This shaft holds the tool in a right-angle milling head. Positions run along its axis from the point where it crosses the input axis, positive toward the tool.

- ER32 collet: socket mouth 32 mm, 8° a side, at the nose's end, 98. The nut is M40 x 1.5 and reaches back to 85.
- Front cover: ends at 58. Its 35 mm lip seal runs at 52.5 to 56.5.
- Front bearing: 25 mm bore, 36.5 to 48.5.
- Spacer sleeve: 24 mm outside, -13 to -18.
- Bevel gear: 20 mm bore, -18 to -32.5, with a 6 x 6 x 14 mm key sunk 3.5 mm.
- Shim: 17 mm bore, to -34.
- Rear bearing: 17 mm bore, to -46.
- Locknut: M17 x 1, 5 mm wide.

The locknut clamps the stack from sleeve to rear bearing. The shaft enters the housing from the front, through the gear. It takes 1,000 N sideways at 130, 40 Nm and 4,000 rpm. A spanner must hold it while the collet is tightened. We build 1,000 a year.

Everything but the collet, its nut and the key goes on from the tail, so the diameters fall that way: 35, 25, 24, 20 and 17 mm.

The collet socket and seal land need a hard skin over a tough core. I turn the shaft from 20MnCr5, mill it, carburise it and grind the seats.

- **Front seat:** at its shoulder the side load bends it by 1,000 N × 81.5 mm. On 25 mm that is 81,500 / 1,534 mm³ = 53 MPa.
- **Shoulders:** one at 48.5 draws the front bearing into its cup. One at -13 stops the sleeve.
- **Gear seat:** it ends 0.5 mm inside the gear's back, so the shim presses on the gear and not on the shaft.
- **Keyway:** its round ends lie beyond the square-ended key. The key bears 4,000 N / (14 × 2.5 mm) = 114 MPa.
- **Seal land:** a cone from 32 to 35 mm opens the lip as the cover slides on.
- **Flats:** 36 mm across and 15 mm long, they lie between cover and nut, where a spanner reaches them.

CAD program (CadQuery, mm):

```python
"""Spindle."""

from math import radians, tan
import cadquery as cq

EDGE = 0.5  # usual chamfer
ROOT_R = 0.5  # in the corners where the tail and gear seats meet their shoulders
LEAD, LEAD_L = 0.3, 1  # lead-in of seats, a side and along
RELIEF_W = 1.5  # behind a locknut's thread
FRONT_BORE, FRONT_WIDTH, FRONT_EDGE = 25, 12, 0.3
REAR_BORE, REAR_CONE = 17, 12
SHIM_T = 1.5
KEY_W = 6
KEY_L = 14
KEY_DEEP = 3.5
TAIL_D = REAR_BORE
LOCKNUT_W = 5
LOCKNUT_PITCH = 1
TAIL_ROOT_D = TAIL_D - 1.5 * LOCKNUT_PITCH
SEAL_LEAD = 1.5
SEAL_LEAD_L = 3.5
OUT_SEAL_D = 35
GEAR_BORE = 20
GEAR_SEAT, GEAR_BACK = 18, 32.5  # its two faces, from the apex
KEY_Z, SHIM_Z = (GEAR_SEAT + GEAR_BACK) / 2, GEAR_BACK + SHIM_T
FRONT_SEAT = 36.5
NOSE = 98
NOSE_D = 40
NOSE_BACK = 63
FLATS, FLATS_TO = 36, 78
SOCKET_D, SOCKET_ANGLE, SOCKET_END_D, SOCKET_DEEP = 32, 8, 22, 40
SOCKET_L = (SOCKET_D - SOCKET_END_D) / 2 / tan(radians(SOCKET_ANGLE))
WAIST_D, WAIST_END, SPINDLE_SHOULDER, TAIL_THREAD = 24, 13, FRONT_SEAT + FRONT_WIDTH, SHIM_Z + REAR_CONE
TAIL_END = TAIL_THREAD + LOCKNUT_W
SPINDLE_REAR_SEATS = [
    (TAIL_D - 2 * LEAD, RELIEF_W - TAIL_THREAD), (TAIL_D, RELIEF_W + LEAD_L - TAIL_THREAD), (TAIL_D, EDGE - GEAR_BACK, ROOT_R),
    (GEAR_BORE - 2 * LEAD, EDGE - GEAR_BACK), (GEAR_BORE, EDGE + LEAD_L - GEAR_BACK), (GEAR_BORE, -WAIST_END, ROOT_R), (WAIST_D, -WAIST_END)]
SPINDLE_FRONT_SEATS = [
    (WAIST_D, FRONT_SEAT - 2 * LEAD_L), (FRONT_BORE, FRONT_SEAT), (FRONT_BORE, SPINDLE_SHOULDER, FRONT_EDGE),
    (OUT_SEAL_D - 2 * SEAL_LEAD, SPINDLE_SHOULDER), (OUT_SEAL_D, SPINDLE_SHOULDER + SEAL_LEAD_L), (OUT_SEAL_D, NOSE_BACK)]


def half_section(*points):
    """Half section of a turned piece from (diameter, z) corners; a third number rounds the corner."""
    section = cq.Workplane("XZ").moveTo(points[0][0] / 2, points[0][1])
    for d, z, *radius in points[1:]:
        if radius:  # from a seat out to its shoulder
            r = radius[0]
            section = section.lineTo(d / 2, z - r).tangentArcPoint((r, r), relative=True)
        else:
            section = section.lineTo(d / 2, z)
    return section.close()


def keyway(z):
    """Keyway in a gear seat; its round ends lie beyond the square-ended key."""
    return (
        cq.Workplane("YZ", origin=(GEAR_BORE / 2 - KEY_DEEP, 0, z))
        .slot2D(KEY_L + KEY_W, KEY_W, 90)
        .extrude(2 * KEY_W)
    )


def locknut_thread(end):
    """Outline of a shaft's end with its thread and relief."""
    face = end + LOCKNUT_W
    return [(TAIL_ROOT_D, end), (TAIL_D, end + 0.75), (TAIL_D, face), (TAIL_ROOT_D, face), (TAIL_ROOT_D, face + RELIEF_W)]


spindle = half_section(
    (0, -TAIL_END), *locknut_thread(-TAIL_END), *SPINDLE_REAR_SEATS, *SPINDLE_FRONT_SEATS,
    (NOSE_D - 2 * EDGE, NOSE_BACK), (NOSE_D, NOSE_BACK + EDGE), (NOSE_D, NOSE - 1), (NOSE_D - 2, NOSE),
    (SOCKET_D, NOSE), (SOCKET_END_D, NOSE - SOCKET_L), (SOCKET_END_D, NOSE - SOCKET_DEEP),
    (0, NOSE - SOCKET_DEEP - SOCKET_END_D / 2 * tan(radians(20)))).revolve(360, (0, 0), (0, 1))

flats = (
    cq.Workplane("XY", origin=(0, 0, NOSE_BACK))
    .pushPoints([(side * (FLATS + NOSE_D) / 2, 0) for side in (1, -1)])
    .rect(NOSE_D, NOSE_D)
    .extrude(FLATS_TO - NOSE_BACK)
)

result = spindle.cut(flats).cut(keyway(-KEY_Z))
```
